- Steering surface on the back of a drone's right fin; 100 a year.
- Datum: hinge axis, with x aft and y down along it from the control horn.
- Room along y: -211.7 to 76.1, inside a hollow of 6 mm radius about the axis.
- The trailing edge must lie 66 mm behind the axis, to line up with the fin.
- Two hinges at y -170 and 40. Each has a 5 mm eye on the axis, a 3 mm shank running aft from x 3, and a fixed arm entering from ahead.
- Swing ±25°.
- Horn: a 28 × 16 mm pad bonded to the inboard flank, centred 20 mm behind the axis, with a 4 mm peg.
- A stalled servo pulls the horn with 70 N, 22 mm from the axis.
- Outdoors, light rain, -10 to 45 °C.

The air load is small. The hard case is the stalled servo: 70 N × 22 mm = 1.5 N m through a light, thin surface. I print it hollow in PA12, with 0.8 mm walls, so skins, webs and hinge seats are one piece.

The nose is a 5 mm radius about the axis, which keeps 1 mm to the fin at every angle. From there the flanks taper to a trailing edge 1.7 mm thick, and the last 11 mm is solid so that it doesn't chip.

Two webs split the inside into three cells. The front one is 3.5 mm thick and holds the glued hinge shanks. The other is 1 mm thick, about 30 mm back, under the heel of the horn's pad, where the pull would dent a bare wall. A 4.2 mm hole takes the horn's peg.

The piece is 284 mm long. Its top is closed against rain, and its foot is open so that water runs out and powder can be cleared. The powder is caked, and the rear cell is 283 mm deep and only 4.5 to 1.5 mm wide: loosen it with a thin steel strip, and blow it out.

The model, in OpenSCAD:

```openscad
// Right rudder.

$fn = 96;

DRILL_POINT = 118;
RUDDER_Z = [447, 731];
RUDDER_HORN_Z = 521;
RUDDER_RAKE = 2.5;
FLAP_CHORD = 66;
FLAP_WALL = 0.8;
FLAP_EDGE = 0.85;
FLAP_NOSE = 5;
FLAP_LAP = 8;
FLAP_RIB_END = 55;
RUDDER_WEBS = [[3.5, 7], [30, 31]];  // one holds the hinges, one stands under the horn's heel
HINGE_SHANK = 3;
HINGE_NOTCH = 7.5;
HINGE_NOTCH_END = 1;
HINGE_SEAT = [6.5, 3.1];  // the seat's diameter and depth
HINGES = [-40, 170];  // from the horn
HORN_PEG_X = 20;
HORN_PEG_D = 4;

flank_angle = asin((FLAP_NOSE - FLAP_EDGE) / FLAP_CHORD);
flank_long = FLAP_CHORD * cos(flank_angle);

// Its ends, along the hinge line upward from the horn.
rudder_span = [for (z = RUDDER_Z) (z - RUDDER_HORN_Z) / cos(RUDDER_RAKE)];

// The rudder's top points along -y.
y0 = -rudder_span[1];
y1 = -rudder_span[0];

// Diameter and end of the notch that a hinge's tongue swings in, of its knuckle's seat, and of its shank's hole.
hinge_bores = [[HINGE_NOTCH, HINGE_NOTCH_END], HINGE_SEAT, [HINGE_SHANK + 0.1, FLAP_LAP + 2]];

// (x, height) on the upper flank: so far along it from the round nose, and so far under it.
function flank(along, depth = 0) =
    let (r = FLAP_NOSE - depth)
    [r * sin(flank_angle) + along * cos(flank_angle),
     r * cos(flank_angle) - along * sin(flank_angle)];

function mirrored(p) = [p[0], -p[1]];

// The round nose, so far under the outside, and the flanks behind it up to a straight end.
module flap_section(end, depth = 0) {
    r = FLAP_NOSE - depth;
    steps = $fn / 2;
    corner = flank(end, depth);
    nose = [for (i = [0:steps])
        let (a = 90 - flank_angle + i * (180 + 2 * flank_angle) / steps)
        r * [cos(a), sin(a)]];
    polygon(concat(nose, [mirrored(corner), corner]));
}

// What lies between both flanks, so far under them.
module flap_cell(start, end, depth) {
    a = flank(start, depth);
    b = flank(end, depth);
    polygon([a, mirrored(a), mirrored(b), b]);
}

// Extrudes a section in x and z along y.
module spanwise(from, to) {
    translate([0, to, 0])
        rotate([90, 0, 0])
            linear_extrude(to - from)
                children();
}

module hinge_seat() {
    rotate([0, 90, 0])
        for (bore = hinge_bores) {
            r = bore[0] / 2;
            end = bore[1];
            rotate_extrude()
                polygon([[0, -20], [r, -20], [r, end], [0, end + r / tan(DRILL_POINT / 2)]]);
        }
}

difference() {
    spanwise(y0, y1)
        flap_section(flank_long);

    // open at the lower end
    spanwise(y0 + FLAP_WALL, y1 + FLAP_WALL) {
        flap_section(RUDDER_WEBS[0][0], FLAP_WALL);
        flap_cell(RUDDER_WEBS[0][1], RUDDER_WEBS[1][0], FLAP_WALL);
        flap_cell(RUDDER_WEBS[1][1], FLAP_RIB_END, FLAP_WALL);
    }

    for (u = HINGES)
        translate([0, -u, 0])
            hinge_seat();

    // the horn's peg, through the lower flank
    rotate([0, -flank_angle, 0])
        translate([HORN_PEG_X, 0, -FLAP_NOSE])
            cylinder(d = HORN_PEG_D + 0.2, h = 4 * FLAP_WALL, center = true);
}
```
